Each side of our quadcopter lands on a straight runner, held at its middle by a plastic tee. Measure from the middle.

The tee grips the runner from -19 to +19 mm in an 8.0 mm bore, with 8.1 mm rings at its ends. The runner is slid in by hand before the tee is tightened. Next to the tee, on each side, comes a soft sleeve 112 mm long, then an end cap that needs 11.5 mm of runner. Sleeve and cap are stretched on and hold by their own grip.

In a hard landing 28 N acts at the middle of one sleeve, 75 mm out. On uneven ground it can act at the sleeve's far end, 131 mm out. Keep it light; it works on wet grass. We need 800 a year.

The runner is a beam built in at the tee, so the section beside the tee decides. I use wrapped carbon-epoxy twill tube, 7.95 mm outside with a 1 mm wall, whose section modulus is 33.9 mm³. With 28 N at the sleeve's middle the stress is 28 x 56 / 33.9 = 46 MPa. At the sleeve's far end it reaches 28 x 112 / 33.9 = 93 MPa. The tube bears some 400 MPa, four times the 93 MPa, and takes up little water. Phenolic laminate tube of the same size would save only about 1 g on each runner. It bears about 100 MPa when dry, which leaves almost no margin at the far end, and wet grass uses up even that: the laminate soaks up water, and a loss of 7% in strength brings it down to the load. The far-end landing must still be tested with the carbon-epoxy tube.

Ground to 7.95 mm, the tube slides through the tee with 0.05 mm of play. It is sawn to 285 mm: 38 in the tee, 112 under each sleeve and 11.5 in each cap. A 0.3 mm chamfer on the outer edges helps the sleeves and caps over the ends. There are no holes to weaken it.

The model, in CadQuery:

```python
"""Skid tube of wrapped carbon-epoxy twill, along z. One end lies at z = 0, so the runner's middle is at z = 142.5."""

import cadquery as cq

EDGE_BREAK = 0.3
SKID_SIZE = 8
TUBE_PLAY = 0.05
SKID_D = SKID_SIZE - TUBE_PLAY
TUBE_WALL = 1
SKID_L = 285
diameter = SKID_D
length = SKID_L

result = (
    cq.Workplane("XY")
    .circle(diameter / 2)
    .extrude(length)
    .faces("<Z or >Z")
    .chamfer(EDGE_BREAK)
    .cut(cq.Workplane("XY").circle(diameter / 2 - TUBE_WALL).extrude(length))
)
```
